- Fixed foot of a painting robot. It carries the first, vertical joint and houses cable connections in slightly pressurized air.
- Datum: mounting face z = 0, joint axis at x = y = 0.
- Below: four M30 x 2 jack screws thread in at (±218, ±218).
- Above: reducer face at z = 292, pilot Ø250 sunk 5 mm, twelve M12 screws on Ø200 from below; a Ø78 cable tube passes through.
- A stop block, 128 mm long and 26 mm deep, sits at radius 168, 125° from +x. It takes 110 kN along its length.
- Covers, 256 mm from the axis: 280x216 on +y and -x, z 132; 140x176 on +x, z 112; 206x128 on -y, x 21, z 86. A Ø318 plate closes the underside. The air enters through a G1/4 fitting in the same -y face, x -111, z 120.
- Gauge hole Ø6 at radius 258, 235°, z = 323.
- Tilting moment up to 18.5 kN m. Solvent, overspray.
- 400 a year.

The part never moves, so weight costs little, and stiffness and a cheap, complex hollow matter. Grey iron, sand cast round one core, gives both at 400 a year.

The foot is 504 mm square and 24 mm thick under the lock nuts, which is the length of thread for each jack screw. Across the corners, the tilting moment puts 18.5 / (1.41 x 0.436) = 30 kN on one of them. Walls of about 15 mm rise from it, leaning inward, to a Ø384 boss under the reducer. The web there is spot-faced to 25 mm, so that the twelve screw heads sit flat.

The stop block lies in a milled pocket 26 mm deep. Its end wall takes the 110 kN, and the block's screws carry no shear. The core leaves extra metal round and under that pocket.

Each cover has its own raised box, so only narrow frames are milled. A 270 mm opening in the floor lets a hand and a wrench reach the reducer's screws. A post beside the boss brings the gauge hole up to z = 323.

CAD program (FreeCAD, mm):

```python
"""Base."""

import math

import FreeCAD as App
import Part
from FreeCAD import Vector

BASE_FRONT = 90  # the conduit leaves at the base's back
J1_LIMITS = (-160, 160)
J1_MASTER = 55
GAUGE_HOLE = (6, 9)
DRAFT = math.tan(math.radians(1.2))
PRINT_L = 30
PILOT_PLAY = 0.16
PITCH = {6: 1, 10: 1.5}
G14 = 13.16
CLEARANCE = {12: 13.5}  # ISO 273 for screws
WASHER = {12: (24, 2.5)}  # diameter, thickness
STUD_AT = 218
BASE_FOOT, BASE_FOOT_T, BASE_FOOT_R = 252, 24, 34
BASE_ROWS = [(0, 243, 146), (235, 224, 112), (283, 203, 84)]  # height, half width, half length of a side between the cut corners
BASE_ROOM_ROWS = [(30, 226, 135), (230, 210, 106), (262, 196, 88)]
BASE_BOSS_D, BASE_TOP, BASE_POST_H, BASE_POST_AT, J1_Z = 384, 297, 323, 258, 292
BASE_SIDE, SIDE_COVER, SIDE_COVER_Z, SIDE_WINDOW = 256, (280, 216), 132, (226, 160)
VALVE_COVER, VALVE_COVER_Z, VALVE_WINDOW = (140, 176), 112, (92, 128)
CONDUIT_BOX, CONDUIT_FACE = (-137, 127, 158), 256  # from x, to x, height
CONDUIT_PLATE_AT = (21, 86)
CONDUIT_WINDOW = (166, 78)
PURGE_INLET = (-111, 120)
FLOOR_PLATE_D = 318
FLOOR_RECESS = 17
FLOOR_OPENING = 270


class MAIN:
    output_d, output_pcd, output_screw, recess, web = 250, 200, 12, 5, 25
    flange_d, slots, tube = 370, (160, 200), (72, 80)
    stop_r, stop_block, stop_corner = 168, (128, 26, 26), 7.5
    stop_screw, stop_screw_x = (10, 35), 52


OUTPUT_SCREWS = 12
BLOCK_BACK = 14


def corner_arcs(corners, z):
    """For a polygon of (x, y, radius): each corner as one point, or as the start, middle and end of its arc."""
    arcs = []
    for before, (x, y, radius), after in zip(corners[-1:] + corners, corners, corners[1:] + corners[:1]):
        at = Vector(x, y, z)
        if not radius:
            arcs.append([at])
            continue
        back = (Vector(before[0], before[1], z) - at).normalize()
        on = (Vector(after[0], after[1], z) - at).normalize()
        half = back.getAngle(on) / 2
        run = radius / math.tan(half)
        arcs.append([at + back * run, at + (back + on).normalize() * (radius / math.sin(half) - radius), at + on * run])
    return arcs


def outline(corners, z=0):
    """A wire of a polygon with rounded corners."""
    arcs = corner_arcs(list(corners), z)
    edges = []
    for arc, following in zip(arcs, arcs[1:] + arcs[:1]):
        if len(arc) == 3:
            edges.append(Part.Arc(*arc).toShape())
        edges.append(Part.LineSegment(arc[-1], following[0]).toShape())
    return Part.Wire(edges)


def inset(corners, by, least=3):
    """The same outline, smaller all round."""
    ring = list(zip(corners[-1:] + corners, corners, corners[1:] + corners[:1]))
    sense = math.copysign(1, sum(b[0] * c[1] - c[0] * b[1] for _, b, c in ring))
    smaller = []
    for before, (x, y, radius), after in ring:
        a = Vector(x - before[0], y - before[1], 0).normalize()
        b = Vector(after[0] - x, after[1] - y, 0).normalize()
        shift = Vector(-a.y - b.y, a.x + b.x, 0) * (sense * by / (1 + a.dot(b)))
        smaller.append((x + shift.x, y + shift.y, radius and max(radius - by * math.copysign(1, a.cross(b).z * sense), least)))
    return smaller


def frame(x0, x1, y0, y1, radius=0):
    return [(x1, y0, radius), (x1, y1, radius), (x0, y1, radius), (x0, y0, radius)]


def panel(size, radius=0):
    return frame(-size[0] / 2, size[0] / 2, -size[1] / 2, size[1] / 2, radius)


def octagon(half, side, radius=0):
    return [(x, y, radius) for x, y in ((half, -side), (half, side), (side, half), (-side, half), (-half, side), (-half, -side), (-side, -half), (side, -half))]


def pos(x, y, z=0):
    return App.Placement(Vector(x, y, z), App.Rotation())


def rot(axis, angle):
    return App.Placement(Vector(0, 0, 0), App.Rotation(axis, angle))


def placed(place, shape):
    return shape.transformed(place.toMatrix())


def prism(corners, start, end):
    return Part.Face(outline(corners, start)).extrude(Vector(0, 0, end - start))


def tapered(*rows):
    """A body through outlines (height, corners), straight from each to the next."""
    return Part.makeLoft([outline(corners, height) for height, corners in rows], True, True)


def blend(body, radius, *bosses):
    """Adds bosses to the casting, with a fillet where they meet it above its joint face."""
    joined = body.fuse(list(bosses)).removeSplitter()
    old = Part.Compound([edge for shape in (body, *bosses) for edge in shape.Edges])
    seam = []
    for edge in joined.Edges:
        first, last = edge.ParameterRange
        middle = edge.valueAt((first + last) / 2)
        if abs(middle.z) > 5 and old.distToShape(Part.Vertex(middle))[0] > 0.001:
            seam.append(edge)
    return joined.makeFillet(radius, seam).removeSplitter()


def turned(profile):
    """A body of revolution from a half section of (diameter, z)."""
    points = [Vector(d / 2, 0, z) for d, z in profile]
    return Part.Face(Part.makePolygon(points + points[:1])).revolve(Vector(0, 0, 0), Vector(0, 0, 1), 360)


def rod(d, start, end, d_end=None):
    return turned([(0, start), (d, start), (d_end or d, end), (0, end)])


def polar(radius, angle):
    return radius * math.cos(math.radians(angle)), radius * math.sin(math.radians(angle))


def bolt_circle(d, count):
    return [polar(d / 2, (k + 0.5) * 360 / count) for k in range(count)]


def four(x, y):
    return [(x, y), (-x, y), (-x, -y), (x, -y)]


def plain_hole(d, depth):
    return rod(d, -depth, 0)


def tapped_hole(d, depth, point=0.18):
    """The point is the length of the drill's point, in diameters."""
    drill_d = round((d - PITCH[d]) * 20) / 20
    drill_depth = depth + 2 * PITCH[d]
    return turned([(0, 0), (d, 0), (d, -depth), (drill_d, -depth), (drill_d, -drill_depth), (0, -drill_depth - point * drill_d)])


def gauge_hole(d, depth, point=0.3):
    drill_depth = depth + 0.6
    return turned([(0, 0), (d, 0), (d, -drill_depth), (0, -drill_depth - point * d)])


def top(z):
    return pos(0, 0, z)


def underside(z):
    """A face that looks down; its y runs against the piece's."""
    return pos(0, 0, z) * rot(Vector(1, 0, 0), 180)


def base_side(turn, z):
    """The milled face of the base on that side: x across it, y up."""
    return rot(Vector(0, 0, 1), turn + 90) * pos(0, -BASE_SIDE) * rot(Vector(1, 0, 0), 90) * pos(0, z)


VALVE_SIDE, BASE_SIDES = base_side(0, VALVE_COVER_Z), [base_side(turn, SIDE_COVER_Z) for turn in (90, 180)]
CONDUIT_WALL = pos(0, -CONDUIT_FACE) * rot(Vector(1, 0, 0), 90)
CONDUIT_SEAT = CONDUIT_WALL * pos(*CONDUIT_PLATE_AT)


def base_body():
    def block(x0, x1, y0, y1, height, lean=0):
        foot = frame(x0, x1, y0, y1, 9)
        head = [(x, y + lean * (y < (y0 + y1) / 2), r) for x, y, r in inset(foot, height * DRAFT)]
        return tapered((0, foot), (height, head))

    def box(turn, cover, z):
        half = cover[0] / 2 + 7
        return placed(rot(Vector(0, 0, 1), turn), block(-half, half, -BASE_SIDE - PRINT_L, -150, z + cover[1] / 2 + 3))

    body = tapered(*[(z, octagon(wide, side, 40)) for z, wide, side in BASE_ROWS])
    foot = panel((2 * BASE_FOOT, 2 * BASE_FOOT), BASE_FOOT_R)
    body = blend(body, 3, tapered((0, foot), (BASE_FOOT_T + 2, inset(foot, (BASE_FOOT_T + 2) * DRAFT))))
    body = blend(body, 4, rod(BASE_BOSS_D + 2, BASE_TOP - 24, BASE_TOP, BASE_BOSS_D))
    # boxes for the three side covers and the conduit plate
    body = blend(body, 3, box(90, VALVE_COVER, VALVE_COVER_Z), *[box(turn, SIDE_COVER, SIDE_COVER_Z) for turn in (180, 270)])
    body = body.fuse(block(CONDUIT_BOX[0] - 3, CONDUIT_BOX[1] + 3, -CONDUIT_FACE - PRINT_L, -150, CONDUIT_BOX[2])).removeSplitter()
    body = blend(body, 3, block(-72, 110, -255, -150, 250, lean=20))
    # the post on which J1 is mastered, on its shoulder
    body = body.fuse(tapered((0, frame(-186, -50, -240, -120, 9)), (274, frame(-180, -66, -226, -126, 9)))).removeSplitter()
    body = body.fuse(tapered((270, frame(-176, -122, -225, -198, 6)), (BASE_POST_H, frame(-174, -124, -223, -200, 6)))).removeSplitter()
    limits = Part.makeBox(2 * BASE_SIDE, 2 * BASE_SIDE, 2 * BASE_TOP, Vector(-BASE_SIDE, -BASE_SIDE, 0))
    return body.common(limits).removeSplitter()


def stop_place(j, drive_turn, slot, limits):
    """Where the stop block stands round an output: in the arc that the pin in this slot leaves free. Its y points outward."""
    return rot(Vector(0, 0, 1), drive_turn + slot + sum(limits) / 2 + 90) * pos(0, j.stop_r, j.recess)


J1_OUTPUT = pos(0, 0, J1_Z)  # on the base
J1_STOP = stop_place(MAIN, BASE_FRONT + 15, MAIN.slots[1], J1_LIMITS)


def on_track(j, x):
    """A point of the pin's path over the block."""
    return x, round(math.sqrt(j.stop_r ** 2 - x ** 2) - j.stop_r, 1)


def arch(j, radius, angle, half, corner=0):
    """An arc about the joint's axis, which runs on straight from that angle to either side."""
    apex = radius / math.cos(math.radians(angle)) - j.stop_r
    eaves = apex - half * math.tan(math.radians(angle))
    return [(half, eaves, corner), (0, apex, radius), (-half, eaves, corner)]


def stop_outline(j):
    half, inward, corner = j.stop_block[0] / 2, j.stop_block[1], j.stop_corner
    return [*arch(j, j.flange_d / 2 - 1, BLOCK_BACK, half, corner), (-half, -inward, corner), (half, -inward, corner)]


def stop_screws(j):
    x, y = on_track(j, j.stop_screw_x)
    return [(x, y), (-x, y)]


def stop_screw_z(j):
    return -(j.stop_screw[0] + 0.5)


def stop_pocket(j):
    return inset(stop_outline(j), -PILOT_PLAY / 2)


def stop_seat(j):
    return prism(stop_pocket(j), -j.stop_block[2], 0)


def stop_pad(j):
    """Metal round and under the pocket."""
    half, inward = j.stop_block[0] / 2 + 14, j.stop_block[1]
    return prism(frame(-half, half, -inward - 10, 2 * inward, 12), stop_screw_z(j) - j.stop_screw[1] - 11, 0)


def output_holes(j, place, stop):
    """In the link that an output is bolted to."""
    screws = bolt_circle(j.output_pcd, OUTPUT_SCREWS)
    return [
        (place * top(0), screws, plain_hole(CLEARANCE[j.output_screw], j.web + 3)),
        (place * underside(-j.web - 6), screws, plain_hole(WASHER[j.output_screw][0] + 2, 6)),
        (place * stop * top(-j.stop_block[2]), stop_screws(j),
         tapped_hole(j.stop_screw[0], j.stop_screw[1] - stop_screw_z(j) - j.stop_block[2] + 2.5)),
    ]


def output_seat(j):
    return turned([(0, -j.web - 7), (j.tube[0] + 8, -j.web - 7), (j.tube[0] + 8, 0), (j.output_d + PILOT_PLAY, 0), (j.output_d + PILOT_PLAY, 20), (0, 20)])


SIDE_SCREWS = [*four(128, 96), (0, 96), (0, -96), (128, 0), (-128, 0)]
VALVE_SCREWS = [*four(58, 76), (58, 0), (-58, 0)]
CONDUIT_SCREWS = [*four(54, 52), (93, 0), (-93, 0)]
FLOOR_SCREWS = bolt_circle(296, 8)
BASE_DOWELS = (top(BASE_FOOT_T + 2), four(240, 180), plain_hole(8, BASE_FOOT_T + 6))  # for dowels on a plate under the whole foot, not the round one that closes its underside
BASE_GAUGE = (top(BASE_POST_H), [polar(BASE_POST_AT, BASE_FRONT + J1_MASTER + 90)], gauge_hole(*GAUGE_HOLE))
# face, whose normal points out of the metal, places on it, cutter
BASE_HOLES = [
    (top(BASE_FOOT_T + 5), four(STUD_AT, STUD_AT), plain_hole(50, 5)),
    (underside(0), four(STUD_AT, STUD_AT), plain_hole(30, BASE_FOOT_T + 2)),
    (underside(FLOOR_RECESS), FLOOR_SCREWS, tapped_hole(6, 11)),
    *[(side, SIDE_SCREWS, tapped_hole(6, 12)) for side in BASE_SIDES],
    (VALVE_SIDE, VALVE_SCREWS, tapped_hole(6, 12)),
    (CONDUIT_SEAT, CONDUIT_SCREWS, tapped_hole(6, 12)),
    (CONDUIT_WALL, [PURGE_INLET], plain_hole(G14, 18)),
    *output_holes(MAIN, J1_OUTPUT, J1_STOP),
]


def base_room(prints=12):
    """The core: the chamber with its windows and the opening in its floor."""
    rows = [(z + 4 * (k == 0), wide, side) for k, (z, wide, side) in enumerate(BASE_ROOM_ROWS)]
    room = tapered(*[(z, octagon(wide, side, 30)) for z, wide, side in rows])
    ends = (rows[0][0], rows[-1][0])
    room = room.makeFillet(8, [edge for edge in room.Edges if any(abs(edge.CenterOfMass.z - z) < 0.01 for z in ends)])
    room = room.fuse(rod(FLOOR_OPENING, -prints, 40)).removeSplitter()
    room = room.cut(placed(J1_OUTPUT * J1_STOP, stop_pad(MAIN))).removeSplitter()
    windows = [placed(VALVE_SIDE, prism(panel(VALVE_WINDOW, 16), -70, prints))]
    windows += [placed(side, prism(panel(SIDE_WINDOW, 16), -70, prints)) for side in BASE_SIDES]
    room = room.fuse(windows).removeSplitter()
    room = room.fuse(placed(CONDUIT_WALL, prism(frame(CONDUIT_BOX[0] + 11, CONDUIT_BOX[1] - 14, 40, CONDUIT_BOX[2] - 18, 12), -70, -18))).removeSplitter()
    return room.fuse(placed(CONDUIT_SEAT, prism(panel(CONDUIT_WINDOW, 12), -30, prints))).removeSplitter()


base = base_body().cut([
    base_room(),
    placed(J1_OUTPUT, output_seat(MAIN)),
    placed(J1_OUTPUT * J1_STOP, stop_seat(MAIN)),
    rod(FLOOR_PLATE_D + 2, 0, FLOOR_RECESS),
]).removeSplitter()
for face, points, cutter in [*BASE_HOLES, BASE_DOWELS, BASE_GAUGE]:
    base = base.cut([placed(face * pos(x, y), cutter) for x, y in points])

result = base
Part.show(result)
```
